After a stator's coils are wound, an empty lane remains in the middle of each slot. Design the piece that fills it. It must keep wires away from the open slot mouth and insulate two neighbouring coils, which belong to different phases on a 600 V drive.

The lane is 2.3 mm wide. Along the slot's middle it runs from 39 mm from the motor's axis, at the mouth, to the lined slot floor at 52.7 mm. The mouth is 3.4 mm wide. Beside it lie the backs of the tooth tips, already lined, each sloping 15° from square to the slot. The iron is 43 mm long, and the piece goes in endways.

One slot also takes a temperature sensor in a sleeve of 3.5 x 1.8 mm, between the coils. The winding may reach 155 °C and is resin-impregnated afterwards. Quantity: 240,000 a year.

Two phases need a barrier on each side of the lane, and the sensor needs a space between them. One folded strip does both. It is 0.25 mm laminate with a PET core faced with aramid paper, cut on a steel-rule die and folded hot. A moulding with walls this thin and 49 mm long would be hard to fill.

The section is a narrow hat. Two legs stand 2.3 mm apart over their outsides, one against each coil, and a crown joins them just short of the slot floor. The space inside is 1.8 mm, which takes the sensor's sleeve.

At the mouth, each leg turns out into a foot that lies on the lined tooth tip. The feet reach about 4.3 mm from the slot's middle, against 1.7 mm for half the mouth, so no wire can slip past. The strip overhangs the iron by 3 mm at each end for creepage.

CAD program (OpenSCAD, mm):

```openscad
// Slot wedge. Pushed into the needle's lane after winding: it shuts the slot's mouth and parts the two phases.

$fn = 96;

SHEET = 0.5;
STATOR_SHEETS = 86;
STACK_L = SHEET * STATOR_SHEETS;
TEETH = 12;
TIP_BACK = 37.5;
LINER_T = 0.25;
WEDGE_FOOT_AT = 5.75;
WEDGE_CROWN = 52.3;
WEDGE_R = 0.55;
LINER_L = STACK_L + 6;  // it overhangs both ends, for the creepage from wire to iron
NEEDLE_LANE = 2.3;

HALF_PITCH = 180 / TEETH;

function turned(point, degrees) =
    let (c = cos(degrees), s = sin(degrees))
    [point.x * c - point.y * s, point.x * s + point.y * c];

function reversed(points) = [for (i = [len(points) - 1 : -1 : 0]) points[i]];

function both_sides(points) = [each points, for (p = reversed(points)) [p.x, -p.y]];

// The strip's middle line in the slot that lies along +x from the motor's axis:
// a foot on each lip of the slot's liner, and a leg on each coil.
function wedge_folds() =
    let (
        toe = turned([TIP_BACK + 1.5 * LINER_T, WEDGE_FOOT_AT], -HALF_PITCH),
        leg = (LINER_T - NEEDLE_LANE) / 2
    )
    both_sides([toe, [toe.x + (leg - toe.y) * tan(HALF_PITCH), leg], [WEDGE_CROWN, leg]]);

function heading(a, b) = atan2(b.y - a.y, b.x - a.x);

function left_of(angle) = [-sin(angle), cos(angle)];

// One face of the strip: the middle line, rounded at its corners and moved to the left by side.
function strip_face(corners, radius, side) =
    let (last = len(corners) - 1)
    [
        corners[0] + side * left_of(heading(corners[0], corners[1])),
        for (i = [1 : last - 1])
            let (
                start = heading(corners[i - 1], corners[i]),
                turn = heading(corners[i], corners[i + 1]) - start,
                r = sign(turn) * radius,
                centre = corners[i] + r / cos(turn / 2) * left_of(start + turn / 2),
                steps = ceil($fn * abs(turn) / 360)
            )
            for (k = [0 : steps])
                centre + (side - r) * left_of(start + turn * k / steps),
        corners[last] + side * left_of(heading(corners[last - 1], corners[last]))
    ];

module folded_laminate(corners, radius) {
    linear_extrude(height = LINER_L, center = true)
        polygon([
            each strip_face(corners, radius, -LINER_T / 2),
            each reversed(strip_face(corners, radius, LINER_T / 2))
        ]);
}

folded_laminate(wedge_folds(), WEDGE_R - LINER_T / 2);
```
